Design the mount that joins a geared servo to the turntable of a small robot. The servo points down, and its pinion walks round a fixed gear. Positions are from the motor's axis, heights from the floor of the turntable's recess.
- Motor: 36 mm diameter, flange at 4 mm height, spigot 21.96 mm across and 2 mm long, four M3 threads on a 28 mm circle at 45° to x.
- Recess: 36 mm in x, 48 mm in y, 5.5 mm deep, with M3 threads at x ±13, y ±19. A 35 mm hole goes through its floor under the motor.
- The gear's centre lies 130.5 mm away, within 6° of x. The distance must adjust by at least 0.4 mm either way, to set 0.04 mm of backlash.
- Motor and mount go in together along y, through a window 38 mm wide. The mount is then fastened from above.
- Load at the teeth: 88 N, 13.5 mm from the axis.
- 200 a year, indoors.

Sliding the whole motor is the simplest way to set the backlash. The four outer holes are 4 mm for M3 screws, so they let the plate move 0.5 mm any way. That would change the backlash by 2 × 0.5 × tan 20° = 0.36 mm.

The sliding depends on a wider recess, though. The motor's lowest 1.5 mm stands in it, and at 36 mm both are equally wide, so the motor can't slide along x and the 0.4 mm of adjustment is missed entirely. The turntable's designer is therefore asked to widen the recess to 38 mm in x, 1 mm more on either side of the motor. The plate's holes then set the limit, at 0.5 mm either way, and the plate and the recess's threads stay as they are.

Friction then has to hold it. Four screws at 1 kN each and a friction of 0.15 give 600 N, against 88 N from the teeth and 88 × 13.5 / 23 = 52 N from their torque.

The plate is 34 mm wide to pass the window and 46 mm long to reach past the motor. Its outer screws stand 23 mm from the axis, 5 mm outside the motor's body, where a key reaches them. The motor's own screws enter from below, and their heads hang in the turntable's hole.

A 22 mm bore centres the spigot. The plate is milled from 6061-T6, 4 mm thick to set the flange's height, then tumbled and anodised.

The model, in CadQuery:

```python
"""Motor plate."""

import cadquery as cq

TURN_CIRCLE = 14
SPIGOT = 22
MOTOR_PLATE = (34, 46)
MOTOR_PLATE_T = 4
MOTOR_PLATE_HOLES = (26, 38)

plate = (
    cq.Workplane("XY")
    .box(*MOTOR_PLATE, MOTOR_PLATE_T, centered=(True, True, False))
    .edges("|Z")
    .fillet(3)
    .faces(">Z")
    .workplane(origin=(0, 0, 0))
    .hole(SPIGOT)
    .polarArray(TURN_CIRCLE, 45, 360, 4)
    .hole(3.4)
    .rarray(*MOTOR_PLATE_HOLES, 2, 2)
    .hole(4)
)

result = plate
```
